The visible front of a toy's turning dart drum takes five soft-headed darts, each with a 6 mm tail, on a radius of 27 mm. All depths count from its front plane: the barrels behind it begin at 6.5 mm with bores of 9.2 mm; their plungers, 8.6 mm across with a 4.95 mm hole, must be stopped at 11 mm, each with up to 0.05 J; and five 2.6 mm screws arrive from behind through a plate at 21 mm, midway between the barrels on a radius of 22 mm. The rim runs on a strip of 36.1 mm radius at 2.6 to 5.6 mm, and a separate cap over the central screw has two hooks at a radius of 13 mm, which catch at 10 mm, and a key 2 mm wide. Each customer has its own colour; 100,000 a year.

One ABS moulding, coloured through, gives the look and all the seats, with most walls 1.5 mm thick.

Each socket stands 4 mm proud. Its 11.3 mm mouth leads into a 6.2 mm bore, which guides the tail with 0.1 mm per side. Behind the mouth a spigot, 8.9 mm tapering to 8.8, centres the barrel. It ends at 11 mm, where its ring-shaped end stops the plunger.

The rim has a radius of 36 mm at the back and 35.85 at the front. That is draft, and it leaves 0.1 to 0.2 mm to the strip. The skirt is 7 mm deep, so the whole strip has a face to bear on.

Five bosses, 5.2 mm across at their ends, reach back to the plate at 21 mm and take the screws. In the middle a 26 mm hole gives access to the central screw. A collar round it ends at 10 mm, so that the cap's hooks catch behind it, and a keyway sets the cap's angle.

CAD program (FreeCAD, mm):

```python
"""Drum face."""

import math
import FreeCAD as App
import Part
from FreeCAD import Vector

DRAFT = 0.6
WALL = 1.5  # most walls
BOSS_D = 5.5
PILOT_D = 2.15
CLEAR_D = 2.9
DRUM_R, BARRELS, BARREL_R, DRUM_ANGLE = 36, 5, 27, 85
DISH_RIM_R, DISH_R, FACE_DEPTH, SKIRT = 31, 26.4, 2.5, 7
SOCKET_FOOT_D, SOCKET_TOP_D, MOUTH_D, DART_BORE, SOCKET_TOP, SOCKET_FLOOR = 17.2, 14.2, 11.3, 6.2, -4, 5
CAP_ANGLE = 69
CAP_HOLE_D = 26
CAP_COLLAR = 10
PLUNGER_Z = 11
BARREL_BORE = 8.9
DRUM_SCREW_R = 22
LATCH_Z = 22.7
LATCH_PLAY = 0.2
DRUM_ROOT_R = 0.3  # inside corners at the roots of walls and bosses
BODY_Z = LATCH_Z - LATCH_PLAY
Z = Vector(0, 0, 1)


def lean(height):
    return abs(height) * math.tan(math.radians(DRAFT))


def Post(d, root, tip):
    """A drafted round boss, pin or cored hole along z: d across at its tip, wider at its root."""
    high = abs(tip - root)
    return Part.makeCone(d / 2 + lean(high), d / 2, high, Vector(0, 0, root), Vector(0, 0, tip - root))


def Rib(x, y, root, tip):
    """A drafted block along z: x by y at its tip, larger at its root."""
    wires = []
    for z, more in ((root, lean(tip - root)), (tip, 0)):
        u, v = x / 2 + more, y / 2 + more
        wires.append(Part.makePolygon([Vector(-u, -v, z), Vector(u, -v, z), Vector(u, v, z), Vector(-u, v, z), Vector(-u, -v, z)]))
    return Part.makeLoft(wires, True, True)


def outline(points):
    """A face through (radius, z) corners; a third number rounds that corner."""
    places = [Vector(p[0], 0, p[1]) for p in points]
    bends = []  # where each corner starts and ends, and the middle of its arc
    for i, corner in enumerate(places):
        if len(points[i]) < 3:
            bends.append((corner, None, corner))
            continue
        radius = points[i][2]
        before = (places[i - 1] - corner).normalize()
        after = (places[(i + 1) % len(places)] - corner).normalize()
        half = before.getAngle(after) / 2
        reach = radius / math.tan(half)
        middle = corner + (before + after).normalize() * (radius / math.sin(half) - radius)
        bends.append((corner + before * reach, middle, corner + after * reach))
    edges = []
    for i, (start, middle, end) in enumerate(bends):
        if middle is not None:
            edges.append(Part.Arc(start, middle, end).toShape())
        edges.append(Part.LineSegment(end, bends[(i + 1) % len(bends)][0]).toShape())
    return Part.Face(Part.Wire(edges))


def turned(points):
    """A solid of revolution about z through (radius, z) corners."""
    solid = outline(points).revolve(Vector(), Z, 360)
    if solid.Volume < 0:
        solid.reverse()
    return solid


def pilot(mouth, bottom, d=PILOT_D):
    """A cored hole for a thread-forming screw, with its lead-in."""
    way = math.copysign(1, bottom - mouth)
    return turned([(0, mouth), (CLEAR_D / 2, mouth), (d / 2, mouth + 0.5 * way), (d / 2 - lean(bottom - mouth), bottom), (0, bottom)])


def polar(radius, angle):
    return App.Placement(Vector(), App.Rotation(Z, angle)) * App.Placement(Vector(radius, 0, 0), App.Rotation())


def barrels(radius=BARREL_R, between=False):
    return [polar(radius, 360 / BARRELS * i + 180 / BARRELS * between) for i in range(BARRELS)]


def copies(part, places):
    return [part.transformed(place.toMatrix()) for place in places]


def at_root(edge, roots, low, high):
    """Whether an edge between two levels runs around one of the (centre, radius) roots."""
    first, last = edge.FirstParameter, edge.LastParameter
    start, middle, end = [edge.valueAt(t) for t in (first, (first + last) / 2, last)]
    if not all(low - 0.01 < p.z < high + 0.01 for p in (start, middle, end)):
        return False
    return any(abs(math.hypot(middle.x - centre.x, middle.y - centre.y) - radius) < 0.05 for centre, radius in roots)


back, r = FACE_DEPTH + WALL, DRUM_R
room = turned([(0, SKIRT), (r - WALL + 0.1, SKIRT), (r - WALL - 0.05, WALL), (DISH_RIM_R + 0.4, WALL, 2), (DISH_R + 0.4, back, 2), (0, back)])
face = turned([(CAP_HOLE_D / 2, FACE_DEPTH), (DISH_R, FACE_DEPTH), (DISH_RIM_R, 0), (r - 0.15, 0, 0.4), (r, SKIRT), (CAP_HOLE_D / 2, SKIRT)])
socket = turned([(0, SOCKET_TOP), (SOCKET_TOP_D / 2, SOCKET_TOP, 0.4), (SOCKET_FOOT_D / 2 - 0.2, -0.4), (SOCKET_FOOT_D / 2, FACE_DEPTH + 0.5), (0, FACE_DEPTH + 0.5)])
face = face.fuse(copies(socket, barrels())).removeSplitter()
face = face.cut(room)

posts = copies(Post(MOUTH_D + 2.2, 1, SOCKET_FLOOR + WALL), barrels())
posts += copies(Post(BOSS_D - 0.3, back - 0.5, BODY_Z - WALL), barrels(DRUM_SCREW_R, between=True))
posts.append(Post(CAP_HOLE_D + 2.4, back - 0.5, CAP_COLLAR))  # the cap's hooks catch behind this collar
face = face.fuse(posts).removeSplitter()

roots = [(Vector(), r - WALL - 0.05), (Vector(), CAP_HOLE_D / 2 + 1.2 + lean(CAP_COLLAR - back))]
roots += [(place.Base, MOUTH_D / 2 + 1.1 + lean(SOCKET_FLOOR + WALL - back)) for place in barrels()]
roots += [(place.Base, BOSS_D / 2 - 0.15 + lean(BODY_Z - WALL - back)) for place in barrels(DRUM_SCREW_R, between=True)]
face = face.makeFillet(DRUM_ROOT_R, [edge for edge in face.Edges if at_root(edge, roots, WALL, back)])

spigot = turned([(0, SOCKET_FLOOR), (BARREL_BORE / 2, SOCKET_FLOOR), (BARREL_BORE / 2 - 0.07, PLUNGER_Z - 0.3), (BARREL_BORE / 2 - 0.3, PLUNGER_Z), (0, PLUNGER_Z)])
bore = turned([(0, SOCKET_TOP), (MOUTH_D / 2 + 0.3, SOCKET_TOP), (MOUTH_D / 2, SOCKET_TOP + 0.3), (MOUTH_D / 2 - 0.15, SOCKET_FLOOR, DRUM_ROOT_R),
               (DART_BORE / 2 + 0.4, SOCKET_FLOOR), (DART_BORE / 2 + 0.07, SOCKET_FLOOR + 0.4), (DART_BORE / 2, PLUNGER_Z), (0, PLUNGER_Z)])
face = face.fuse(copies(spigot, barrels())).removeSplitter()
face = face.cut(copies(bore, barrels()))
face = face.cut(copies(pilot(BODY_Z - WALL, back + 0.5), barrels(DRUM_SCREW_R, between=True)))
face = face.cut(Post(CAP_HOLE_D, CAP_COLLAR, FACE_DEPTH))
keyway = Rib(3, 2.2, CAP_COLLAR, FACE_DEPTH)  # keyway for the cap
face = face.cut(copies(keyway, [polar(CAP_HOLE_D / 2, CAP_ANGLE - DRUM_ANGLE + 90)]))

result = face.removeSplitter()
Part.show(result)
```
